This shaft carries everything that turns in a servo motor. Stations are in mm from the mounting face, positive toward the rear.

1. Pinion: 22 JS5 socket, floor at -46.5, mouth at -19. A 4 mm cross pin at -42.5 only sets its angle. A spare must be drawn on from the front.
2. Oil seal 28 × 47 × 7, from -11.5 to -4.5.
3. Bearing 30 × 62 × 16, from -1 to 15, locating the shaft both ways.
4. Rotor core: 34 mm bore, 29 to 89, with a 4 mm ring at each end and a 10 × 8 × 56 key.
5. Brake hub: 22 mm bore, 99 to 113, with a 6 × 6 × 12 key, held endways.
6. Bearing 17 × 40 × 12, from 122 to 134.
7. Resolver rotor: 9.52 mm bore, 138.5 to 154.5, clamped by an M4 screw.
8. Loads: 2,230 N across the pinion at -85.5, turning with 22 N m; 4,500 rpm. 10,000 a year.

Bending decides the steel. At the stub's root the moment is 2,230 N × 68 mm, and on 22 mm that makes 145 MPa, reversed every turn. I take 42CrMo4, with a ground 2 mm fillet there. The seal's track is hardened, against wear from the lip.

The diameters fall away from a 38 mm collar between 15 and 25, so every part slides on from its own end. The collar stops the front bearing on one side and the first ring on the other. Circlip grooves hold the bearing and the brake hub.

The stub is 22.04 mm, for a 0.04 mm press fit, with a 2.5 mm long lead-in. A slot 4.2 mm wide, flared at its mouth, takes the cross pin, so no holes have to line up. An M6 thread in the stub's end draws on a spare pinion, and an M4 thread in the tail clamps the resolver. The shaft is turned from both ends, milled for its slots, and ground between centres.

The part in FreeCAD (millimetres):

```python
"""Rotor shaft."""

import math
import FreeCAD as App
import Part
from FreeCAD import Vector

TRACK_Z = -17.5
LEAD_IN = 0.5
DRILL_POINT = 140
TAP_DRILL = {3: 2.5, 4: 3.3, 5: 4.2, 6: 5, 8: 6.8}
SEAL = (28, 47, 7)  # DIN 3760 shaft seal
SEAL_FLOOR_Z = -4.5
FRONT_BEARING = (30, 62, 16)  # 6206
FRONT_BEARING_Z = -1
HUB_Z = FRONT_BEARING_Z + FRONT_BEARING[2]
REAR_BEARING = (17, 40, 12)  # 6203
REAR_BEARING_Z = 122
WAVE_SPRING = (31, 39, 1.5)
REAR_FLOOR_Z = REAR_BEARING_Z + REAR_BEARING[2] + WAVE_SPRING[2]
STACK_Z = 29
STACK_L = 60
STACK_END_Z = STACK_Z + STACK_L
CORE_BORE = 34
BALANCE_T = 4
CORE_KEY = (10, 8, 56, 5)  # DIN 6885 A: width, height, length, depth in the shaft
HUB_KEY = (6, 6, 12, 3.5)  # DIN 6885 A
PRESS, BEARING_FIT, SLIDE, HUB_PLAY = 0.03, 0.005, 0.02, 0.05
STUB_D, STUB_Z, STUB_FILLET, STUB_PRESS = 22, -46.5, 2, 0.04  # the fit alone keeps the pinion on, and stays shut under the peak tooth force
STUB_LEAD_IN = (1.2, 2.5)  # deep, long
STUB_THREAD, STUB_CENTRE_D = (6, 17, 20), 10  # a stud draws a spare pinion on, with no load on the bearing; two short pins beside it clock the pinion
PIN_SLOT = (4.2, 6.5, 0.6, 2)  # width, depth, and its flare by width and length
COLLAR_D, NECK_D, HUB_BORE, REAR_SHOULDER_D, TAIL_SHOULDER_D = 38, 27, 22, 21, 14
FRONT_CLIP = (28.6, 1.5, 1.6, 36.5)  # DIN 471 30: groove diameter, ring, groove width, outside
HUB_CLIP = (21, 1.2, 1.3, 27.5)  # DIN 471 22
TAIL_THREAD, TAIL_CENTRE_D = (4, 10, 12.5), 5
BRAKE_HUB_Z = 99
BRAKE_HUB_L = 14
RESOLVER = (9.52, 36.83, 16)
RESOLVER_Z = 138.5
TAIL_Z = RESOLVER_Z + RESOLVER[2] - 0.5


def half_section(points):
    """A closed profile of (diameter, z) points, to be revolved about Z; a third number rounds that corner."""
    # drawn on the YZ plane, so that the seams at the stub's end fall in its pin slot
    places = [Vector(0, p[0] / 2, p[1]) for p in points]
    edges, corners = [], []
    for i, point in enumerate(points):
        corner = places[i]
        start = end = corner
        if len(point) == 3:
            r = point[2]
            back = (places[i - 1] - corner).normalize()
            ahead = (places[(i + 1) % len(places)] - corner).normalize()
            half = back.getAngle(ahead) / 2
            start = corner + back * (r / math.tan(half))
            end = corner + ahead * (r / math.tan(half))
            middle = corner + (back + ahead).normalize() * (r / math.sin(half) - r)
            edges.append(Part.Arc(start, middle, end).toShape())
        corners.append((start, end))
    for i in range(len(corners)):
        edges.append(Part.LineSegment(corners[i - 1][1], corners[i][0]).toShape())
    return Part.Face(Part.Wire(Part.sortEdges(edges)[0]))


def ring_section(bore, outside, z0, z1):
    return half_section([(bore, z0), (outside, z0), (outside, z1), (bore, z1)])


def revolve(section):
    return section.revolve(Vector(0, 0, 0), Vector(0, 0, 1), 360)


def drill_tip(d):
    return d / 2 / math.tan(math.radians(DRILL_POINT / 2))


def tapped_hole(thread, z, way):
    """The metal that a blind tapped hole takes from the face at z, going along way (1 or -1)."""
    size, tapped, drilled = thread
    core = TAP_DRILL[size]
    steps = [(0, 0), (size, 0), (size, tapped), (core, tapped), (core, drilled), (0, drilled + drill_tip(core))]
    return revolve(half_section([(d, z + way * depth) for d, depth in steps]))


def centre_hole(d, z, way):
    """The 60 degree mouth of a hole in a shaft's end."""
    return revolve(half_section([(0, z), (d, z), (0, z + way * d * math.cos(math.radians(30)))]))


def step_up(d, z, way):
    """The chamfered start of a seat of diameter d at z, which runs on along way."""
    return [(d - 2 * LEAD_IN, z), (d, z + way * LEAD_IN)]


COLLAR_Z, NECK_Z = STACK_Z - BALANCE_T, STACK_END_Z + BALANCE_T + 1
STUB_FIT, CORE_FIT = STUB_D + STUB_PRESS, CORE_BORE + PRESS
FRONT_JOURNAL, REAR_JOURNAL = FRONT_BEARING[0] + BEARING_FIT, REAR_BEARING[0] + BEARING_FIT
HUB_FIT, TAIL_D = HUB_BORE - HUB_PLAY, RESOLVER[0] - SLIDE
JOURNAL_Z = SEAL_FLOOR_Z - LEAD_IN
HUB_END_Z = BRAKE_HUB_Z + BRAKE_HUB_L
SHAFT_FRONT = [(STUB_FIT - 2 * STUB_LEAD_IN[0], STUB_Z), (STUB_FIT, STUB_Z + STUB_LEAD_IN[1]), (STUB_FIT, TRACK_Z, STUB_FILLET),
               *step_up(SEAL[0], TRACK_Z, 1), (SEAL[0], JOURNAL_Z),
               (FRONT_JOURNAL, JOURNAL_Z + 1), (FRONT_JOURNAL, HUB_Z), *step_up(COLLAR_D, HUB_Z, 1)]
SHAFT_REAR = [*step_up(TAIL_D, TAIL_Z, -1), (TAIL_D, RESOLVER_Z), (TAIL_SHOULDER_D, RESOLVER_Z), (TAIL_SHOULDER_D, REAR_FLOOR_Z),
              *step_up(REAR_JOURNAL, REAR_FLOOR_Z, -1), (REAR_JOURNAL, REAR_BEARING_Z), (REAR_SHOULDER_D, REAR_BEARING_Z),
              (REAR_SHOULDER_D, HUB_END_Z + 4), (HUB_FIT, HUB_END_Z + 4 - LEAD_IN), (HUB_FIT, BRAKE_HUB_Z), (NECK_D, BRAKE_HUB_Z), (NECK_D, NECK_Z),
              *step_up(CORE_FIT, NECK_Z, -1), (CORE_FIT, COLLAR_Z), *step_up(COLLAR_D, COLLAR_Z, -1)]
CLIP_GROOVES = [(FRONT_CLIP[0], FRONT_BEARING_Z - FRONT_CLIP[2], FRONT_BEARING_Z), (HUB_CLIP[0], HUB_END_Z, HUB_END_Z + HUB_CLIP[2])]
KEYWAYS = [(CORE_KEY, CORE_BORE, STACK_Z + STACK_L / 2), (HUB_KEY, HUB_BORE, BRAKE_HUB_Z + BRAKE_HUB_L / 2)]


def make_rotor_shaft():
    shaft = revolve(half_section([(0, STUB_Z), *SHAFT_FRONT, *SHAFT_REAR[::-1], (0, TAIL_Z)]))
    for d, z0, z1 in CLIP_GROOVES:
        shaft = shaft.cut(revolve(ring_section(d, COLLAR_D, z0, z1)))
    for (width, height, length, depth), seat, z in KEYWAYS:
        x, r = seat / 2 - depth, width / 2
        z0, z1 = z - length / 2 + r, z + length / 2 - r
        a, b, c, d = Vector(x, r, z0), Vector(x, r, z1), Vector(x, -r, z1), Vector(x, -r, z0)
        slot = Part.Wire([
            Part.LineSegment(a, b).toShape(),
            Part.Arc(b, Vector(x, 0, z1 + r), c).toShape(),
            Part.LineSegment(c, d).toShape(),
            Part.Arc(d, Vector(x, 0, z0 - r), a).toShape(),
        ])
        shaft = shaft.cut(Part.Face(slot).extrude(Vector(height, 0, 0)))
    # the pinion's cross pin runs into this flared slot, and clocks the pinion as it goes on
    width, depth, flare, flare_l = PIN_SLOT
    flank = [(width / 2 + flare, STUB_Z), (width / 2, STUB_Z + flare_l), (width / 2, STUB_Z + depth)]
    outline = [Vector(x, -STUB_D, z) for x, z in flank + [(-x, z) for x, z in reversed(flank)]]
    slot = Part.Face(Part.makePolygon(outline + outline[:1]))
    shaft = shaft.cut(slot.extrude(Vector(0, 2 * STUB_D, 0)))
    for thread, centre_d, z, way in ((STUB_THREAD, STUB_CENTRE_D, STUB_Z, 1), (TAIL_THREAD, TAIL_CENTRE_D, TAIL_Z, -1)):
        shaft = shaft.cut(tapped_hole(thread, z, way))
        shaft = shaft.cut(centre_hole(centre_d, z, way))
    return shaft


result = make_rotor_shaft()
Part.show(result)
```
